- Upper half of the fairing round a drone's rotor boom, ahead of the tail cone. Two per aircraft, right and left.
- Datum: front motor's axis, measured aft.
- Motors of 76 mm diameter at 0 and 1,300 mm. Their controllers, plugs and covers, up to 48.4 mm wide, reach 153 mm from each motor toward the boom's middle.
- Wing mounts at 635 and 785 mm: flanges of 20 mm, 9 mm to the inboard side.
- The wing lies over the boom from 590 to 919 mm. Above the boom's centre line its underside falls from about 34 mm over the seam at 640 mm to 26 mm at 910 mm.
- Electrical plug at 675 mm, also 9 mm inboard, 16 × 46 mm over its ears. Its foot, 25 × 30 mm and centred on the boom, goes in from above through the same opening.
- Leg clamps grip the boom at 207 and 1,035 mm, where it is 49 mm wide. The tail cone begins at 1,420 mm.
- The carbon spine inside hardly grows with heat; the fairing is tied to it at the plug only. Allow 40 K either way.
- Rotor wash of about 340 Pa; rain and sun.
- 120 a year.

A 1.5 m fairing with gentle curves suits forming: polycarbonate, 1.1 mm thick, trimmed on a router and painted white against the sun. The sides have 3° of draft and the nose 6°, so that the shell leaves its mould.

It widens from 49 mm to about 100 mm round the motors. Ahead of the wing's leading edge its top rises to 44 mm above the seam.

Heat moves the shell by 675 × 70 × 10⁻⁶ × 40 = 1.9 mm at the front motor. The motor wells are therefore 80 mm wide but 84 mm long, and each runs into the opening for its controller.

The wing mounts and the plug sit 9 mm off centre, on opposite sides in the two booms. Their openings are made wide enough for both, symmetrical about the centre line, so one shell, one mould and one trimming program serve right and left.

The part in build123d (millimetres):

```python
"""Boom top. y runs aft from a point 620 mm behind the front motor's axis; z runs up from the seam."""

import functools
import math
from build123d import *

SKIN = 1.1
BOND = 0.08  # half the bond line between an upper and a lower skin
PLATE = 3
UPPER = 1
STEPS = 22  # steps between the points on a skin's section
SPAN = 2990
SEAM_GAP = 0.6
HATCH_GAP = 0.4
LIFT_YS = (-620, 680)
BOOM_ROWS = [  # y, half width, height above the seam, depth below it, fullness of the top
    (-705, 5, 5, 4, 2.5), (-703, 13, 11, 8, 2.5), (-696, 24, 19, 12, 2.5), (-682, 35, 27, 16, 3.5), (-660, 45, 28, 18, 6), (-630, 50, 28, 18, 7), (-595, 50, 28, 18, 7),
    (-555, 43, 28, 18, 5), (-515, 34, 28, 18, 3.8), (-470, 24.5, 27, 18, 2.5), (-430, 24.5, 27, 18, 2.5), (-370, 24.5, 27, 18, 2.5), (-300, 24.5, 27, 18, 2.5), (-235, 24.5, 27, 18, 2.5),
    (-185, 24.5, 27, 18, 2.5), (-152, 24.5, 27, 18, 2.5), (-130, 24.5, 27, 18, 2.5), (-122, 24.5, 27, 18, 2.5), (-112, 24.5, 44, 18, 5.5), (-102, 24.5, 44, 18, 6), (-80, 24.5, 44, 18, 6), (-56, 24.5, 44, 18, 6), (-34, 24.5, 43, 18, 5),
    (-12, 24.5, 35, 18, 4), (20, 24.5, 32, 18, 4), (70, 24.5, 31, 18, 4), (140, 24.5, 28, 18, 4), (220, 24.5, 26, 18, 4), (290, 24.5, 23, 18, 3.5), (335, 24.5, 27, 18, 2.5), (385, 24.5, 27, 18, 2.5),
    (455, 24.5, 27, 18, 2.5), (510, 24.5, 27, 18, 2.5), (565, 33, 28, 18, 3.8), (615, 43, 28, 18, 5), (660, 49, 28, 18, 7), (705, 49, 28, 18, 7), (750, 39, 28, 18, 5), (805, 26, 26, 18, 3),
    (875, 24, 23, 18, 2.5), (950, 23.5, 21, 17, 2.5), (1025, 22.5, 19, 16, 2.5), (1095, 21, 18, 13, 2.5), (1155, 18, 16, 10, 2.5), (1198, 14, 13, 8, 2.5), (1220, 10, 10, 7, 2.5), (1233, 8, 8, 6, 2.5), (1235, 3, 3, 2.5, 2.5)]
KEEL_FULLNESS = 2.6
BOOM_DRAFT, BOOM_END_DRAFT = 3, 6  # on the upper shell's sides and ends
WELL_GROWTH = 2
SADDLE_YS = (15, 165)
SADDLE_X = -9
BUSH_FLANGE = (20, 8)
CONE_Y = 800
BOOM_PLUG_Y = 55
BOOM_SOCKET = (16, 30, 20)
PLUG_EARS = 39
PLUG_EAR = (7, 2)
WELL_D = 80
ESC_BAY = ((25, 104), (16, 154))


def steer(rows, s):
    """The row at s on the smooth curve that the rows steer; s counts rows from 0."""
    k = max(min(int(s), len(rows) - 2), 0)
    f = s - k
    before = rows[k - 1] if k else [2 * a - b for a, b in zip(rows[0], rows[1])]
    after = rows[k + 2] if k + 2 < len(rows) else [2 * a - b for a, b in zip(rows[-1], rows[-2])]
    weights = ((1 - f) ** 3, 3 * f ** 3 - 6 * f * f + 4, -3 * f ** 3 + 3 * f * f + 3 * f + 1, f ** 3)
    return [sum(w * v for w, v in zip(weights, column)) / 6 for column in zip(before, rows[k], rows[k + 1], after)]


def boom_surface(s, t, half):
    """About the boom's centre line, z = 0 on the seam: s runs through the rows, t across from rim to rim."""
    y, wide, above, below, full = steer(BOOM_ROWS, s)
    high, full, draft = (above, full, math.tan(math.radians(BOOM_DRAFT))) if half == UPPER else (below, KEEL_FULLNESS, 0)
    across, up = math.cos(math.pi * t), abs(math.sin(math.pi * t))
    reach = (abs(across) ** full + up ** full) ** (-1 / full)
    z = (high - BOND) * reach * up
    return Vector((wide - draft * z) * reach * across, y, half * (BOND + z))


def outward(surface, s, t, half, step=1e-4):
    along = surface(s + step, t, half) - surface(s - step, t, half)
    across = surface(s, min(t + step, 1), half) - surface(s, max(t - step, 0), half)
    return (along.cross(across) * half).normalized()


def under(surface, s, t, half, depth, plate=None, thick=PLATE):
    """The point that lies depth beneath the outside; deeper where the square edge of a plate in that plane needs it."""
    normal = outward(surface, s, t, half)
    return surface(s, t, half) - normal * (depth + (thick / 2 * abs(normal.dot(plate.z_dir)) if plate else 0))


def spread(first, last, count):
    return [first + (last - first) * k / count for k in range(count + 1)]


def curve(point, step=1e-3):
    """A spline through point(0) to point(1)."""
    ways = [(point(step) - point(0)) / (step * STEPS), (point(1) - point(1 - step)) / (step * STEPS)]
    return Edge.make_spline([point(t) for t in spread(0, 1, STEPS)], ways, parameters=list(range(STEPS + 1)), scale=False)


def lines(*points):
    return [Edge.make_line(a, b) for a, b in zip(points, points[1:])]


def boom_arches(half, depth):
    """A boom shell's sections from nose to tail, close together where its shape changes."""
    places = [0]
    for k in range(len(BOOM_ROWS) - 1):
        plain = len({row[1:] for row in BOOM_ROWS[max(k - 1, 0):k + 3]}) == 1
        places += spread(k, k + 1, 1 if plain else min(max(round((BOOM_ROWS[k + 1][0] - BOOM_ROWS[k][0]) / 5), 4), 8))[1:]

    def point(s, t):
        spot, outer = under(boom_surface, s, t, half, depth), boom_surface(s, t, half)
        y = outer.Y + (depth if s == 0 else -depth) if s in (0, places[-1]) else spot.Y
        z = half * (BOND if t in (0, 1) else max(half * spot.Z, (BOND + half * outer.Z) / 2))
        lean = math.tan(math.radians(BOOM_END_DRAFT)) * (1 - 2 * s / places[-1]) ** 9
        return Vector(spot.X, y + lean * max(z - BOND, 0), z)
    return [curve(functools.partial(point, s)) for s in places]


def boom_sheet(half, depth):
    """One side of a boom shell's wall: its faces, and the points of its rim."""
    arches = boom_arches(half, depth)
    ends = [Face(Wire([arch, *lines(arch @ 1, arch @ 0)])) for arch in (arches[0], arches[-1])]
    faces = [*Shell.make_loft([Wire([arch]) for arch in arches], ruled=True).faces(), *ends]
    return faces, [arch @ 0 for arch in arches] + [arch @ 1 for arch in arches[::-1]]


@functools.cache
def boom_skin(half):
    (outside, outer_rim), (inside, inner_rim) = boom_sheet(half, 0), boom_sheet(half, SKIN)
    return Solid(Shell([*outside, *inside, Face(Wire.make_polygon(outer_rim), [Wire.make_polygon(inner_rim)])])).fix()


def controller_bay(grow=0, longer=0):
    """From the motor's axis: the opening over a controller and both its plugs."""
    with BuildSketch() as plan:
        edge = [(ESC_BAY[0][0] + grow, 0), *[(x + grow, y + grow + longer) for x, y in ESC_BAY]]
        Polygon(*edge, *[(-x, y) for x, y in edge[::-1]], align=None)
        fillet([v for v in plan.vertices() if v.Y > 1], 5 + grow)
    return plan.sketch


LIFT_PLACES = [Pos(0, LIFT_YS[0]), Pos(0, LIFT_YS[1]) * Rot(0, 0, 180)]  # y points to the controller


def boom_windows():
    """In the upper shell: wells for motors and controllers, and ways for the bushes and the plug."""
    with BuildSketch() as plan:
        with Locations(*LIFT_PLACES):
            SlotCenterToCenter(2 * WELL_GROWTH, WELL_D, rotation=90)
            add(controller_bay(longer=WELL_GROWTH - HATCH_GAP))
        with Locations(*[(0, y) for y in SADDLE_YS]):
            SlotCenterToCenter(2 * abs(SADDLE_X), BUSH_FLANGE[0] + 2.5)
        with Locations((0, BOOM_PLUG_Y)):
            RectangleRounded(2 * abs(SADDLE_X) + BOOM_SOCKET[0] + 3, PLUG_EARS + PLUG_EAR[0] + 2, 3)
    return plan.sketch


half = UPPER
openings = boom_windows()
cone = False

with BuildPart() as shell:
    add(boom_skin(half))
    beyond = Pos(0, CONE_Y + (SEAM_GAP / 2 - SPAN if cone else -SEAM_GAP / 2), 0) * Solid.make_box(200, SPAN, 200, Plane((-100, 0, -100)))
    add([beyond, *[Solid.extrude(face, (0, 0, half * 60)) for face in openings.faces()]], mode=Mode.SUBTRACT, clean=False)

result = shell.part
```
